Design the foot of a welded steel pedestal that holds a robot arm to a workshop floor. Measure from its centre, x forward. A column of 273 mm outside diameter and 10 mm wall is welded on top and closed at its upper end. Four ribs 15 mm thick run out from it along both axes to 266.5 mm.

Four M16 floor anchors stand at ±220 mm each way. A hard stop brings 2,000 N m of overturning and up to 3,500 N m of twist; the plate also carries about 270 kg. A clip for the laser's fibre bundle needs an M6 thread at (−230, −170), and the earth strap an M8 at (165, −155). Floor space is 620 mm square, and 200 are needed yearly.

Overturning pulls two anchors with 2,000 / (2 × 0.44) = 2.3 kN each, even if the weight is ignored. An anchor sits 175 mm outside the column, so the plate bends there with about 400 N m. Over a 200 mm width, 25 mm of plate carries this at 19 MPa.

S235 welds readily. The outline and large holes are laser-cut and the threads tapped afterwards. At 570 mm square, 18.5 mm remains beyond each rib's end for the weld. The corners are rounded to 4 mm.

The anchor holes are 18 mm. A 60 mm hole in the middle vents the column, which would otherwise be sealed by its last weld. Both threads are blind, 14 mm deep, so floor damp cannot reach the screws from below. The plate is painted together with the finished pedestal, with both threads plugged and a 25 mm spot round the M8 masked, so that the earth strap's lug bears on bare steel.

CAD program (CadQuery, mm):

```python
"""Floor plate."""

import cadquery as cq

PITCH = {6: 1.0, 8: 1.25}
CENTRE = [(0, 0)]

FLOOR_SIZE, FLOOR_R, FLOOR_T = 570, 4, 25
ANCHORS, ANCHOR_D = [(u, v) for u in (-220, 220) for v in (-220, 220)], 18
VENT_D = 60
TAP_DEPTH = 14
FLOOR_CLIP, CLIP_D = [(-230, -170)], 6  # anchors the process bundle
FLOOR_EARTH, EARTH_D = [(165, -155)], 8  # for the shop's earth strap

plate = (
    cq.Workplane("XY")
    .box(FLOOR_SIZE, FLOOR_SIZE, FLOOR_T, centered=(True, True, False))
    .edges("|Z")
    .fillet(FLOOR_R)
    .faces(">Z")
    .workplane(origin=(0, 0, FLOOR_T))
    .pushPoints(ANCHORS)
    .hole(ANCHOR_D)
    .pushPoints(CENTRE)
    .hole(VENT_D)
)

for at, d in ((FLOOR_CLIP, CLIP_D), (FLOOR_EARTH, EARTH_D)):
    plate = (
        plate.pushPoints(at)
        .hole(d, TAP_DEPTH)
        .pushPoints(at)
        .hole(d - PITCH[d], TAP_DEPTH + 3 * PITCH[d])
    )

result = plate
```
